This gear drives the wheel axle of a robot vacuum. An acetal pinion with 12 teeth of module 0.8 and a profile shift of +0.3 turns it from 17.2 mm away, and reaches from 17.7 to 25.1 mm, measured along the axle from the wheel's outer face. The axle has a 4.5 mm square with 0.6 mm corners, between a shoulder at 17.4 mm and a retaining clip at 25.9 mm. Under the gear, the housing's floor is at 17.4 mm; in a recess round the axle lies a steel shim, 12 mm across and with its top at 17.3 mm, which takes side thrust from the gear's hub. Another gear turns above 25.1 mm and comes within 5.9 mm of the axle's centre. The torque is 0.13 N m running and 0.79 N m when the wheel is blocked; the gear is greased, and 1,000,000 are made a year.

The centre distance settles the teeth: 2 × 17.2 / 0.8 − 12 = 31, with a shift of −0.3 to match the pinion. The rim is 6.3 mm wide and ends at 24.1 mm, 1 mm below the gear above it, to leave room for end play.

The square bore is the hard spot. At 0.79 N m the edges of its flats see about 28 MPa over a length of 7.8 mm. Glass-filled PA6 bears that when warm, and it is a different plastic from the acetal pinion. The hub is 10 mm across, so it passes beside the neighbouring gear, and it ends 0.4 mm short of the clip to leave room for the gate's stub.

The gear is injection moulded and fed all round the bore, so no weld line crosses the hub. A 2 mm web joins hub and rim at mid-width.

The model, in CadQuery:

```python
"""Output gear. z = 0 is the rim's end toward the wheel, 17.8 mm from the wheel's outer face; +z points away from the wheel."""

import math
import cadquery as cq

DRAFT = 1  # degrees on short moulded walls
STAGES = [(0.5, 10, 36), (0.5, 14, 34), (0.7, 12, 31), (0.8, 12, 31)]
PRESSURE_ANGLE = 20
SHIFT = 0.3  # plus on pinions, minus on wheels
BACKLASH = 0.06  # taken off the teeth of each moulded gear
ROOT_RADIUS = 0.25  # modules
OUTPUT_Z = (17.8, 24.1, 25.5)  # rim, which clears the third gear's wheel at the end of its own and the axle's play, and the top of its hub, which leaves room under the E-clip for the ring gate's stub
OUTPUT_HUB_D = 10
AXLE_SQUARE = (4.5, 0.6)  # across its flats, and the radius of its corners
SQUARE_GRIP = 0.01  # a push fit: the flats carry the torque, and the E-clip holds the gear on
AXLE_BUSH = (6, 10, 6)  # bore, outside, length
AXLE_BUSH_Z = 10.7
AXLE_BUSH_TOP = AXLE_BUSH_Z + AXLE_BUSH[2]
SHIM = (6, 12, 0.5)  # DIN 988
SHIM_PLAY = 0.1  # on each face
OUTPUT_HUB_Z = AXLE_BUSH_TOP + SHIM[2] + 2 * SHIM_PLAY  # the output gear's hub reaches down to the shim, and stands on the square's shoulder


def polar(r, angle):
    return r * math.cos(math.radians(angle)), r * math.sin(math.radians(angle))


def disc(d, start, end, taper=DRAFT):
    """A round boss or recess from the height start to end; it narrows on the way by its taper."""
    return cq.Workplane(origin=(0, 0, start)).circle(d / 2).extrude(end - start, taper=taper)


def drive_square(offset=0.0):
    """The axle's square, with its outline moved out by offset."""
    side, corner = AXLE_SQUARE
    return cq.Sketch().rect(side + 2 * offset, side + 2 * offset).vertices().fillet(corner + offset)


def teeth(module, count, shift, width, backlash=BACKLASH):
    """An involute spur gear, with a tooth on +x."""
    pitch_r, angle = module * count / 2, math.radians(PRESSURE_ANGLE)
    base, tip, root = pitch_r * math.cos(angle), pitch_r + module * (1 + shift), pitch_r - module * (1.25 - shift)
    involute = lambda a: math.tan(a) - a
    thick = module * (math.pi / 2 + 2 * shift * math.tan(angle)) - backlash
    half = lambda r: math.degrees(thick / (2 * pitch_r) + involute(angle) - involute(math.acos(min(base / r, 1))))
    mid = base + 0.4 * (tip - base)
    outline = cq.Workplane().moveTo(*polar(root, -half(base)))
    for k in range(count):
        a = k * 360 / count
        if k:
            outline = outline.lineTo(*polar(root, a - half(base)))
        outline = (
            outline.lineTo(*polar(base, a - half(base)))
            .threePointArc(polar(mid, a - half(mid)), polar(tip, a - half(tip)))
            .lineTo(*polar(tip, a + half(tip)))
            .threePointArc(polar(mid, a + half(mid)), polar(base, a + half(base)))
            .lineTo(*polar(root, a + half(base)))
        )
    return (
        outline.close()
        .extrude(width)
        .edges("|Z")
        .filter(lambda e: math.hypot(e.Center().x, e.Center().y) < root + 0.001)
        .fillet(ROOT_RADIUS * module)
    )


def make_output_gear():
    rim, height, web = OUTPUT_Z[1] - OUTPUT_Z[0], OUTPUT_Z[2] - OUTPUT_Z[0], 2
    foot = OUTPUT_HUB_Z - OUTPUT_Z[0]
    module, _, count = STAGES[3]
    gear = teeth(module, count, -SHIFT, rim)
    for face, floor, top in ((0, (rim - web) / 2, foot), (rim, (rim + web) / 2, height)):
        gear = gear.cut(disc(18.2, face, floor, 5))
        gear = gear.union(disc(OUTPUT_HUB_D, floor, top))
    end = cq.Workplane(origin=(0, 0, foot))
    gear = gear.cut(end.placeSketch(drive_square(-SQUARE_GRIP / 2)).extrude(height - foot))
    lead_in = cq.Workplane(origin=(0, 0, foot)).placeSketch(drive_square(0.3)).extrude(0.4, taper=45)
    return gear.cut(lead_in)


result = make_output_gear()
```
